Top half of the flooded outer shell of an underwater vehicle; x (both sides), y aft, z up from the split, in mm.

- Lower half: twelve 2.9 screws from below; bosses meet at 56, 58, 8; 78, 168, 14; 66, 270, 10; 34, 303, 10; 20, 352, 0; 117, 73, 0.
- Four thruster ducts, 77 across, 43 long, three M3 screws and 25 N each. Inlet centres: 133, 122, −7, axis 30° inboard from upright; 111, 201, 42, axis aft. Each motor's 4.5 mm lead must pass inboard with its 12 mm plug already on.
- Two more rise past it from 75, 318, −32, 30° outboard.
- Tail fin: foot 16 × 37 at 0, 329, 31, falling 19° aft; two M4 screws, 13 apart. Tether pull: 300 N aft, 14 above the foot.
- Two carrier blocks at y 112 and 250, z 52; two M3 screws each, 14 apart.
- Nose piece ahead of an arc in plan, radius 330, that crosses the middle at y 38 and runs aft toward the sides; its 2.5 mm ears are clamped under the bosses at y 58. 12 mm tail socket.
- Air must escape.
- 1,500 a year.

Water stands on both sides, so the wall carries handling and screw loads but no depth pressure. I mould it in PC-ABS, 2.5 mm thick, and paint it. At 1,500 a year the tool pays for the double curvature.

The duct seats are hollows in the same wall. The front ones run on below the split as tongues, down to z −24, because those ducts sit low and their screws need a wall there. The rear ducts get open cut-outs.

The fin's pull is the hard load. It tips the foot about its aft edge and puts about 190 N on the forward screw, so the flat under the fin is 4 mm thick. The bosses at y 168 and 303 have gussets fore and aft to pass the pull to the lower half.

Bosses are 6.2 mm across with 2.4 mm pilots and 0.6° of draft. The carrier blocks stand on flats 3.5 mm thick. Twenty-one 2.5 mm holes near the top of the stern let out most of the air, but not all. Inside, the highest of them opens at about z 42 and the crown at y 170 reaches z 51.5, so with these alone a level vehicle would keep a pocket up to 9 mm deep. Two more 2.5 mm holes at the crown, at x ±16, y 170, let that out. They stand beside the carrier, not under it, where the roof inside is at about z 50.6, so a film of air up to 1 mm deep stays between them.

CAD program (CadQuery, mm):

```python
"""Upper shell."""

import math
import cadquery as cq

SIDES = (1, -1)
M3_CLEAR, M4_CLEAR = 3.4, 4.5
HULL_ROWS = [(-8, 18, -20, -2, 2.4, 2.4, -11, 0.3, 0), (-3, 35, -30, 8, 2.4, 2.4, -10, 0.35, 0), (5, 49, -38, 16, 2.3, 2.4, -8, 0.38, 0), (20, 67, -47, 24, 2, 2.4, -3, 0.38, 0),
             (38, 81, -54, 31, 1.9, 2.4, 0, 0.38, 0.5), (80, 102, -61, 44, 1.8, 2.4, 0, 0.33, 1.5), (120, 114, -64, 51, 1.8, 2.4, 0, 0.31, 2), (170, 120, -64, 54, 1.8, 2.4, 0, 0.3, 2),
             (220, 117, -62, 52, 1.8, 2.4, 0, 0.29, 2), (270, 102, -57, 45, 1.8, 2.4, 0, 0.28, 1.5), (308, 83, -46, 37, 1.9, 2.3, 0, 0.28, 1), (342, 58, -32, 26, 2, 2.2, 0, 0.3, 0),
             (362, 36, -21, 17, 2, 2.1, 0, 0.3, 0), (375, 16, -12, 12, 2, 2, 0, 0.3, 0)]
WING_ROWS = [(14, 40, -14, 6), (26, 66, -21, 13), (38, 94, -27, 20), (50, 114, -31, 24), (63, 123, -33, 27), (85, 130, -34, 30), (120, 128, -33, 32), (155, 100, -26, 24)]
WING_FULL, WING_MID = 3, -1
TAIL = HULL_ROWS[-1][0]
WALL = 2.5
SEAM = 0.15  # each piece stops this short of the joint, so the gap is twice as wide
NOSE_SPLIT, NOSE_SPLIT_R = 38, 330  # the nose's seam, an arc in plan
FRONT_AT, MIDDLE_AT = (133, 122, -7), (111, 201, 42)
CANT = 30
MIDDLE_FOOT = 60  # the middle ducts stand on the hull this far below the level
DUCT_R, DUCT_L = 38.5, 43
SCOOP_R = DUCT_R + 0.02
SCOOP_AHEAD, SCOOP_ASTERN = 36, 42  # rounded ends of the middle scoops
SADDLE = (31, 20, -24, 70, 112)
LEAD_NOTCH = (3, -13.5)  # half width and end of the front saddle's notch, in which the lead is laid
PLUG_HOLE, PLUG_HOLE_Z = 15, 7.5  # a lead's plug passes the other scoops here
REAR_OPENING = [(100, 277), (85, 281), (73, 290), (63, 303), (57, 318), (55, 330), (55, 338), (60, 348)]  # in the upper shell
DUCT_SCREWS = [(0, 26), (26, 15.5), (-26, 15.5)]  # degrees round the duct, and height along it
SHELL_SCREWS = [(56, 58, 8), (78, 168, 14), (66, 270, 10), (34, 303, 10), (20, 352, 0)]
POD_SCREW = (117, 73, 0)  # one more in a well under each lamp pod
BOSS_D = 6.2
PILOT = 2.4
PIN_DRAFT = 0.6
GUSSET_T, GUSSET_SPREAD = 1.3, 20  # fore and aft of the upper bosses that take the tether's pull
SOCKET_D, SOCKET_FLATS = 12, 10.6
FIN_AT, FIN_SLOPE, FIN_FOOT = (0, 329, 31), 19, (8, 18.5)  # the fin's flat seat and its half sizes
FIN_SCREWS, FIN_SEAT_T = (-6, 7), 4
MOUNT_Y = (112, 250)
MOUNT_Z = 52
MOUNT_PITCH = 14
PAD_D, PAD_T = 10, 3.5  # each block stands on two seats
VENT_D, VENT_PITCH, VENT_Y, VENT_ROWS = 2.5, 6, 272, (5, 4, 5, 4, 3)
CROWN_VENT = (16, 170)  # one more on each side of the carrier, where the back is highest

UP, DOWN = (0, 0, 1), (0, 0, -1)


def sin(degrees):
    return math.sin(math.radians(degrees))


def cos(degrees):
    return math.cos(math.radians(degrees))


def tan(degrees):
    return math.tan(math.radians(degrees))


def polar(r, degrees):
    return r * cos(degrees), r * sin(degrees)


def mirrored(points):
    """Each place, and its twin on the other side of X = 0."""
    return [(s * p[0], *p[1:]) for p in points for s in SIDES]


def group(solids):
    """Several solids on one workplane."""
    return cq.Workplane("XY").newObject(solids)


def peg(at, way, d, length, draft=0.0):
    """A round pin from a place along a direction, growing by its draft."""
    at, way = cq.Vector(at), cq.Vector(way)
    if draft:
        return cq.Solid.makeCone(d / 2, d / 2 + length * tan(draft), length, at, way)
    return cq.Solid.makeCylinder(d / 2, length, at, way)


def drilled(at, along, d, depth):
    """What a drill leaves: a hole to its full diameter's depth, with the drill's point."""
    at, along = cq.Vector(at), cq.Vector(along)
    tip = cq.Solid.makeCone(d / 2, 0, d / 2 / tan(59), at + along * depth, along)
    return peg(at - along * 0.5, along, d, depth + 0.5).fuse(tip)


def section(x, y0, y1, z0, z1, above, below, mid, spine, ridge, slope):
    """The outline across X at x: y0 to y1 wide at height mid, z0 to z1 high. above, below: 2 an ellipse, 3 full.
    Both halves lean in from mid by slope, the draft. A share of the width, spine, stands proud of the back by ridge."""
    y, half = (y0 + y1) / 2, (y1 - y0) / 2

    def curve(high, power, start, end, count):
        lean = min(slope * abs(high), 0.6 * half)
        turns = [start + (end - start) * k / 400 for k in range(401)]
        rise = [abs(sin(t)) ** (2 / power) if 0 < t < 180 else 0 for t in turns]
        fine = [cq.Vector(x, y + (half - lean * r) * math.copysign(abs(cos(t)) ** (2 / power), cos(t)), mid + high * r) for t, r in zip(turns, rise)]
        if 0 < start and end < 180:
            fine = [p + cq.Vector(0, 0, ridge * (1 - (k / 200 - 1) ** 4)) for k, p in enumerate(fine)]
        run = [0]
        for a, b in zip(fine, fine[1:]):
            run.append(run[-1] + (b - a).Length)
        points = [fine[0]]
        for k in range(1, count):
            s = run[-1] * k / count
            i = next(i for i in range(400) if run[i + 1] > s)
            points.append(fine[i] + (fine[i + 1] - fine[i]) * ((s - run[i]) / (run[i + 1] - run[i])))
        points.append(fine[-1])
        ways = [fine[1] - fine[0] if start else cq.Vector(0, -lean, high), fine[-1] - fine[-2] if end < 180 else cq.Vector(0, -lean, -high)]
        return cq.Edge.makeSpline(points, tangents=[w.normalized() * (run[-1] / count) for w in ways], parameters=list(range(count + 1)), scale=False)

    crease = math.degrees(math.acos(spine ** (above / 2)))
    spans = [(0, crease, 5), (crease, 180 - crease, 6), (180 - crease, 180, 5)] if spine else [(0, 180, 12)]
    return cq.Wire.assembleEdges([*(curve(z1 - ridge - mid, above, *span) for span in spans), curve(z0 - mid, below, 0, 180, 12)])


def even(rows, count):
    """Rows at even steps, on curves that pass through the given ones and never overshoot them."""
    steps = [math.hypot(b[0] - a[0], max(abs(v - u) for u, v in zip(a[1:5], b[1:5]))) for a, b in zip(rows, rows[1:])]
    rates = [[(v - u) / h for u, v in zip(a, b)] for a, b, h in zip(rows, rows[1:], steps)]
    slopes = [rates[0], *([2 * p * q / (p + q) if p * q > 0 else 0 for p, q in zip(a, b)] for a, b in zip(rates, rates[1:])), rates[-1]]
    out = []
    for i in range(count):
        s, k = i * sum(steps) / (count - 1), 0
        while k < len(steps) - 1 and s > steps[k]:
            s, k = s - steps[k], k + 1
        t, h = s / steps[k], steps[k]
        out.append([(1 + 2 * t) * (1 - t) ** 2 * a + t * (1 - t) ** 2 * h * p + t * t * (3 - 2 * t) * b + t * t * (t - 1) * h * q for a, b, p, q in zip(rows[k], rows[k + 1], slopes[k], slopes[k + 1])])
    return out


def body(rows, wall=0.0, count=20, draft=1.5):
    """A smooth solid along Y through rows (y, x0, x1, z0, z1, above, below, mid, spine, ridge); with wall, the room that far inside it."""
    rows = even([(r[0], -r[2], -r[1], *r[3:], 0, 0, 0)[:10] for r in rows], count)
    near = [(rows[max(k - 1, 0)], rows[min(k + 1, count - 1)]) for k in range(count)]
    slopes = [[(b[i] - a[i]) / (b[0] - a[0]) for i in range(1, 5)] for a, b in near]
    turn = cq.Location((0, 0, 0), (0, 0, 1), 90)
    sections = []
    for r, slope in zip(rows, slopes):
        lean = sum(s * way for s, way in zip(slope, (-1, 1, -1, 1))) / 4
        shift = wall * lean / math.hypot(1, lean)
        sizes = [v + way * wall * math.hypot(1, s) + s * shift for v, s, way in zip(r[1:5], slope, (1, -1, 1, -1))]
        sections.append(section(r[0] + shift, *sizes, *r[5:], tan(draft) * min(math.hypot(1, slope[1]), 4)).moved(turn))
    return cq.Solid.makeLoft(sections)


def skin(wall=0.0):
    """The hull with its lamp pods, or the room a wall's thickness inside it."""
    hull = body([(y, -w, w, *rest) for y, w, *rest in HULL_ROWS], wall, count=30)
    wing = body([(y, -w, w, z0, z1, WING_FULL, WING_FULL, WING_MID) for y, w, z0, z1 in WING_ROWS], wall, count=14)
    whole = hull.fuse(wing)
    if wall:
        whole = whole.intersect(cq.Solid.makeBox(400, TAIL - wall + 20, 200, cq.Vector(-200, -20, -100)))
    return whole


def thruster_place(which, side):
    """Z runs from the duct's inlet to its outlet, X to where the duct is screwed to the hull."""
    at, x_dir, z_dir = {"front": (FRONT_AT, (-cos(CANT), 0, -sin(CANT)), (-sin(CANT), 0, cos(CANT))),
                        "middle": (MIDDLE_AT, (-cos(MIDDLE_FOOT), 0, -sin(MIDDLE_FOOT)), (0, 1, 0))}[which]
    return cq.Location(cq.Plane(*[(side * v[0], *v[1:]) for v in (at, x_dir, z_dir)]))


def scoops(which, grow=0.0):
    """The hollows in which a pair of ducts lies."""
    r = SCOOP_R + grow
    if which == "middle":
        shape = (
            cq.Workplane("XZ")
            .moveTo(0, -SCOOP_AHEAD - grow)
            .ellipseArc(r, SCOOP_AHEAD + grow, -90, 0)
            .lineTo(r, DUCT_L)
            .ellipseArc(r, SCOOP_ASTERN + grow, 0, 90)
            .close()
            .revolve(360, (0, 0, 0), (0, 1, 0))
            .rotate((0, 0, 0), (0, 0, 1), 180)
        )
    else:
        x, y = polar(r, 86)
        shape = (
            cq.Workplane("XY", origin=(0, 0, -60))
            .moveTo(x - 200, y + 200 / tan(86))
            .lineTo(x, y)
            .threePointArc((r, 0), (x, -y))
            .lineTo(x - 200, -y - 200 / tan(86))
            .close()
            .extrude(180)
        )
    return [shape.val().moved(thruster_place(which, s)) for s in SIDES]


def saddles():
    """Where the front scoops' wall goes on past the seam, narrowing to its tip."""
    (root, tip, z, x0, x1), (half, end) = SADDLE, LEAD_NOTCH
    y = FRONT_AT[1]
    return (
        cq.Workplane("YZ", origin=(x0, 0, 0))
        .moveTo(y - root, 1)
        .lineTo(y - tip, z)
        .lineTo(y - half - 0.5, z)
        .lineTo(y - half, end - half)
        .threePointArc((y, end), (y + half, end - half))
        .lineTo(y + half + 0.5, z)
        .lineTo(y + tip, z)
        .lineTo(y + root, 1)
        .close()
        .extrude(x1 - x0)
        .mirror("YZ", union=True)
    )


def duct_holes(which):
    """Through a scoop's wall: the duct's three screws and, where the saddle has no notch, the way of the motor's lead and plug."""
    holes = [(a, z, M3_CLEAR) for a, z in DUCT_SCREWS]
    if which != "front":
        holes.append((0, PLUG_HOLE_Z, PLUG_HOLE))
    return [drilled((*polar(SCOOP_R - 1.2, a), z), (*polar(1, a), 0), d, WALL + 2).moved(thruster_place(which, s)) for s in SIDES for a, z, d in holes]


def socket_hole():
    """A socket's flats keep it from turning in its hole."""
    round_hole = peg((0, TAIL - 2 * WALL, 0), (0, 1, 0), SOCKET_D + 0.2, 3 * WALL)
    return cq.Workplane(obj=round_hole).intersect(cq.Workplane("XY").box(SOCKET_FLATS + 0.2, 800, 40))


def fin_place():
    return cq.Location(FIN_AT, (1, 0, 0), -FIN_SLOPE)


def fin_seat_holes():
    return [drilled((0, y, 0), DOWN, M4_CLEAR, FIN_SEAT_T + 1).moved(fin_place()) for y in FIN_SCREWS]


def fin_seat(depth, inset, rise):
    """The flat under the fin, or the one inside the shell, drawn straight up or down."""
    foot = cq.Workplane("XY").ellipse(FIN_FOOT[0] - inset, FIN_FOOT[1] - inset).val()
    return cq.Solid.extrudeLinear(foot.moved(fin_place() * cq.Location((0, 0, -depth))), [], cq.Vector(0, 0, rise))


def gussets():
    def size(h):
        return GUSSET_T + 2 * h * tan(PIN_DRAFT), BOSS_D - 1 + 2 * h * tan(GUSSET_SPREAD)

    return [
        cq.Workplane("XY", origin=(x, y, z + 1)).rect(*size(0)).workplane(offset=40).rect(*size(40)).loft(ruled=True).val()
        for x, y, z in mirrored(SHELL_SCREWS[1::2])
    ]


mount_seats = [(0, y + s * MOUNT_PITCH / 2, MOUNT_Z) for y in MOUNT_Y for s in (-1, 1)]
boss_ends = mirrored([*SHELL_SCREWS, POD_SCREW])
inside = skin(WALL)

room = (
    cq.Workplane(obj=inside)
    .cut(group(scoops("front", WALL) + scoops("middle", WALL)))
    .cut(group([peg(at, UP, BOSS_D, 50, PIN_DRAFT) for at in boss_ends]))
    .cut(group(gussets()))
    .cut(group([peg((x, y, z - 7), UP, PAD_D + 1, 20, 1) for x, y, z in mount_seats]))
    .cut(group([fin_seat(FIN_SEAT_T, 1.5, 5)]))
)

# all above the seam and astern of the nose's
bounds = (
    cq.Workplane("XY", origin=(0, 0, SEAM))
    .box(400, 400, 100 - SEAM, centered=(True, False, False))
    .union(saddles())
    .intersect(group([peg((0, NOSE_SPLIT + NOSE_SPLIT_R, -100), UP, 2 * (NOSE_SPLIT_R - SEAM), 200)]))
)

# openings for the rear ducts
rear_openings = (
    cq.Workplane("XY", origin=(0, 0, -1))
    .spline(REAR_OPENING)
    .lineTo(150, REAR_OPENING[-1][1])
    .lineTo(150, REAR_OPENING[0][1])
    .close()
    .extrude(60)
    .mirror("YZ", union=True)
)

vents = [((i - (n - 1) / 2) * VENT_PITCH, VENT_Y + k * VENT_PITCH) for k, n in enumerate(VENT_ROWS) for i in range(n)]

result = (
    cq.Workplane(obj=skin())
    .union(group([fin_seat(0, 0, -4), *(peg(at, DOWN, PAD_D, 6.5, 2) for at in mount_seats)]))  # flat seats of the fin and the carrier blocks
    .cut(group(scoops("front") + scoops("middle")))
    .cut(room)
    .intersect(bounds)
    .cut(rear_openings)
    .cut(group([peg((x, y, z - 0.5), UP, PILOT, 40, -PIN_DRAFT).intersect(inside) for x, y, z in boss_ends]))
    .cut(group([peg((x, y, z - PAD_T), DOWN, PAD_D - 3.6, 10, 1) for x, y, z in mount_seats]))
    .cut(group([peg((x, y, z - 5), UP, M3_CLEAR, 10) for x, y, z in mount_seats]))
    .cut(group([peg((x, y, 25), UP, VENT_D, 30) for x, y in vents + mirrored([CROWN_VENT])]))
    .cut(socket_hole())
    .cut(group(duct_holes("front") + duct_holes("middle") + fin_seat_holes()))
)
```
